Riders on a pallet truck lean against two side arms in turns. Each arm ends in a bare steel tube, and that end needs a soft cover.

The tube is 25 mm in outside diameter and straight. Measured from where the cover begins, it runs on for 314 mm and ends in an open, cut edge. It has M5 threads in its wall at 135 mm and 300 mm, on the sides toward and away from the rider.

A rider's hip or thigh presses with up to 500 N. Hands also grab the end and pull on it to fold the arm, so the cover must not slide or turn. Sweat, gloves and cleaning cloths rub it all day. 600 a year.

What meets the body should be wide and give way before the tube is felt. The section is an ellipse that grows from 48 × 44 mm at the start to 94 × 76 mm near the end, with the broad side toward the rider. Up to 25 mm of foam then lies over the tube.

Integral-skin foam gives padding and a wipeable skin in one shot. It is foamed in a two-part mould round a 25 mm mandrel, which is drawn out endwise. The bore is blind, so some 30 mm of foam closes over the tube's cut edge.

Glue holds the pad along the tube. Four M5 screws, two from each side, keep it from turning or sliding if the glue lets go. The screws stand in the steel tube and don't give with the foam. With seats 32 mm from the tube's axis, the heads would end about 1 mm proud of the skin at 135 mm and only 3 mm under it at 300 mm, and on the rider's side a hip would meet steel there. So the seats lie 18 mm from the axis, in wells about 16 mm deep at 135 mm and 20 mm at 300 mm. The heads then lie about 13 mm under the skin at 135 mm and 17 mm at 300 mm, and the foam can give way by that much before a hip meets them. The screws are M5 × 12: they reach 6.5 mm into the tube, and 5.5 mm of foam stays under each head to hold the pad.

The part in CadQuery (millimetres):

```python
"""Arm pad."""

import math
import cadquery as cq

CLEAR = {3: 3.4, 4: 4.5, 5: 5.5, 6: 6.6, 8: 9, 10: 11, 12: 13.5}  # ISO 273
ARM_TUBE = 25
ARM_PATH = [(0, 60, 0), (0, 262, 0), (-108, 288, -131), (-149, 290, -485)]
PAD_FROM, PAD_LONG, PAD_SCREWS, PAD_SEAT = 42, 345, (135, 300), 18


def pad_well():
    """It sinks the screws' heads so deep that a hip meets foam first."""
    hole, mouth = CLEAR[5] / 2, PAD_SEAT + 22
    return (
        cq.Workplane("XY")
        .polyline([
            (0, -mouth), (7.1, -mouth), (6, -PAD_SEAT), (hole, -PAD_SEAT),
            (hole, PAD_SEAT), (6, PAD_SEAT), (7.1, mouth), (0, mouth),
        ])
        .close()
        .revolve(360, (0, 0), (0, 1))
    )


deep = math.dist(*ARM_PATH[2:]) - PAD_FROM
sections = [
    cq.Workplane("XY", origin=(0, 0, z)).ellipse(long, wide).val()
    for z, long, wide in ((0, 24, 22), (10, 30, 27), (30, 34, 30), (110, 39, 33), (200, 44, 36), (290, 47, 38), (322, 46, 37), (338, 41, 33), (PAD_LONG, 34, 27))
]
pad = cq.Workplane(obj=cq.Solid.makeLoft(sections))
pad = pad.cut(cq.Workplane("XY").circle(ARM_TUBE / 2).extrude(deep + 1))
for z in PAD_SCREWS:
    pad = pad.cut(pad_well().translate((0, 0, z)))

result = pad
```
